This is the visible lid of a robot's round base, under a laser scanner that looks out from 40 mm above the deck. Heights are from the deck's top and positions from its centre, x forward. The scanner's foot, 50 mm square with 3 mm corners, comes through at x 46; four 14 mm posts come through at x ±28, y ±44. The deck has clearance holes for 2.9 mm thread-forming screws from below at x ±54, y ±60. Four body shells end at radius 121, 22.7 mm up, each with an upright rim from radius 108 to 110 that reaches 25.5 mm. They slide in 2.5 mm low and are then lifted, and the lid must keep them from moving outward. Indoors, dry, 1,500 a year.

A round white lid with bosses and a catch underneath is a plain two-part moulding, so it is ABS with a 2.5 mm wall.

The catch is a ring-shaped rib under the lid. It starts at radius 110.7, just outside the shells' rims, and hangs down to 23.25 mm. A shell pushed in low has its rim at 23.0 mm and passes under it. Once lifted, the rim stands 2.25 mm behind the rib and cannot move outward, so the shells need no screws at the top.

The outer edge reaches radius 126 and covers the shells' ends at 121. It hangs to 23.5 mm, which leaves 0.5 mm over a shell's rim, at 23.0 mm on its way in. An edge 0.5 mm lower would hang below the rib, and the rim would scrape under it with no clearance. The face dips to 25 mm in the middle and stays below 30 mm everywhere, well under the scanner's view. The openings leave 1 mm round the scanner's foot and 0.5 mm round each post. Four bosses stand on the deck and take the screws from below, so none shows.

The model, in CadQuery:

```python
"""Top cap. Here z is measured from the floor, with the deck's top at 198, and x runs to the rear."""

import math
import cadquery as cq

THIN_WALL = 2.5
BOSS_D, PILOT_D = 6.4, 2.4  # for thread-forming screws 2.9
HOOK_R = 110
HOOK_TOP = 223.5
HOOK_LIFT = 2.5
HOOK_PLAY = 0.7
LAP_PLAY = 0.25
CAP_R, CAP_RIM_Z, CAP_TOP, CAP_DISH_R, CAP_DISH_Z = 126, 224, 228, 102, 223  # under its edge, a shell's rim slides in with 0.5 to spare
CAP_SCREWS = [(x, y) for x in (-54, 54) for y in (-60, 60)]
DECK_Z = 193
DECK_T = 5
DECK_TOP = DECK_Z + DECK_T
POST_X, POST_Y, POST_D = 28, 44, 14
LIDAR_X = -46
LIDAR_FOOT = 50
LIDAR_CORNER = 3


def slope(angle):
    return math.tan(math.radians(angle))


def four(x, y, middle=(0, 0)):
    return [(middle[0] + i * x, middle[1] + j * y) for i in (-1, 1) for j in (-1, 1)]


def taper(d, length, draft=0.5):
    """A drafted round that starts at diameter d and widens upwards."""
    return cq.Solid.makeCone(d / 2, d / 2 + length * slope(draft), length)


def pilot(depth, d=PILOT_D):
    """The cored hole of a screw boss, from its end face."""
    return taper(d, depth, -0.5)


def cap_face(depth):
    """(r, z) corners of the top cap's face, so deep under it, from the middle to the rim."""
    return [(0, CAP_DISH_Z - depth), (CAP_DISH_R - 12, CAP_DISH_Z - depth), (CAP_DISH_R, CAP_TOP - depth), (CAP_R - (THIN_WALL - depth) * slope(3), CAP_RIM_Z - depth)]


corners = cap_face(THIN_WALL) + cap_face(0)[::-1]
section = (
    cq.Sketch()
    .polygon(corners + corners[:1])
    .vertices(cq.selectors.BoxSelector((1, 0, -1), (CAP_DISH_R + 1, CAP_TOP + 1, 1)))
    .fillet(15)
    .reset()
)
cap = cq.Workplane("XZ").placeSketch(section).revolve(360, (0, 0, 0), (0, 1, 0))

# the shells hook behind this rib
rib_r, rib_z = HOOK_R + HOOK_PLAY + 0.9, HOOK_TOP - HOOK_LIFT + LAP_PLAY
rib_foot = 0.9 - 4 * slope(2)
rib = (
    cq.Workplane("XZ")
    .polyline([(rib_r - rib_foot, rib_z), (rib_r + rib_foot, rib_z), (rib_r + 0.9, rib_z + 4), (rib_r - 0.9, rib_z + 4)])
    .close()
    .revolve(360, (0, 0, 0), (0, 1, 0))
)
cap = cap.union(rib)

lidar = (
    cq.Workplane("XY", origin=(LIDAR_X, 0, DECK_TOP))
    .rect(LIDAR_FOOT + 2, LIDAR_FOOT + 2)
    .extrude(40)
    .edges("|Z")
    .fillet(LIDAR_CORNER + 1)
)
posts = (
    cq.Workplane("XY", origin=(0, 0, DECK_TOP))
    .pushPoints(four(POST_X, POST_Y))
    .circle(POST_D / 2 + 0.5)
    .extrude(40)
)
cap = cap.cut(lidar).cut(posts)

length = CAP_DISH_Z - THIN_WALL - DECK_TOP
screws = cq.Workplane("XY", origin=(0, 0, DECK_TOP)).pushPoints(CAP_SCREWS)
bosses = screws.eachpoint(lambda loc: taper(BOSS_D, length + 1).moved(loc), True)
pilots = screws.eachpoint(lambda loc: pilot(length).moved(loc), True)
cap = cap.union(bosses).cut(pilots)

result = cap
```
